Three status lamps inside a body-worn sensor have to be seen from above, while the inside stays hidden and dry. Design the window over them.

Heights are from the cover's inner ceiling, z=0. The lamps' board lies 1.5 mm below. From z=0 to 1.3 the cover has a round-ended seat, 26.6 x 5.8 mm. Above it, from z=1.3 to 2.5, lies a coloured trim with a round-ended opening of 24.3 x 3.5 mm on the same centre. The trim goes on from outside, after the window has been fitted to it from behind. A thumb will press on the window, and it must not fall in or out. It is wiped with cleaner, and should not be scratched when the pod lies face down. Quantity: 2,000 a year.

The window has a step, so that it cannot leave through the trim. Its flange is 26.2 x 5.4 mm and 1.3 mm thick, filling the seat's depth with 0.2 mm a side. It bears against the back of the trim and gives a 0.95 mm wide ledge for glue all round, which holds the window against a thumb and keeps water out.

The lens above it is 24 x 3.2 mm and ends at z=2.1. That is 0.4 mm below the trim's face, so a table top touches the trim first.

I mould it in polycarbonate, which is tough enough for a thumb's push. A smoked tint lets the lamps through and hides the board when they are off. The gate goes on the flange, where its mark is covered.

The model, in build123d:

```python
"""Window."""

from build123d import *

WALL = 2
TRIM_PROUD = 0.5
TRIM_SINK = 0.7
WINDOW_L, WINDOW_W, WINDOW_SINK = 24, 3.2, 0.4
WINDOW_FLANGE = 1.1

with BuildPart() as window:
    with BuildSketch():  # the flange
        SlotOverall(WINDOW_L + 2 * WINDOW_FLANGE, WINDOW_W + 2 * WINDOW_FLANGE, rotation=90)
    extrude(amount=WALL - TRIM_SINK)
    with BuildSketch():
        SlotOverall(WINDOW_L, WINDOW_W, rotation=90)
    extrude(amount=WALL + TRIM_PROUD - WINDOW_SINK)

result = window.part
```
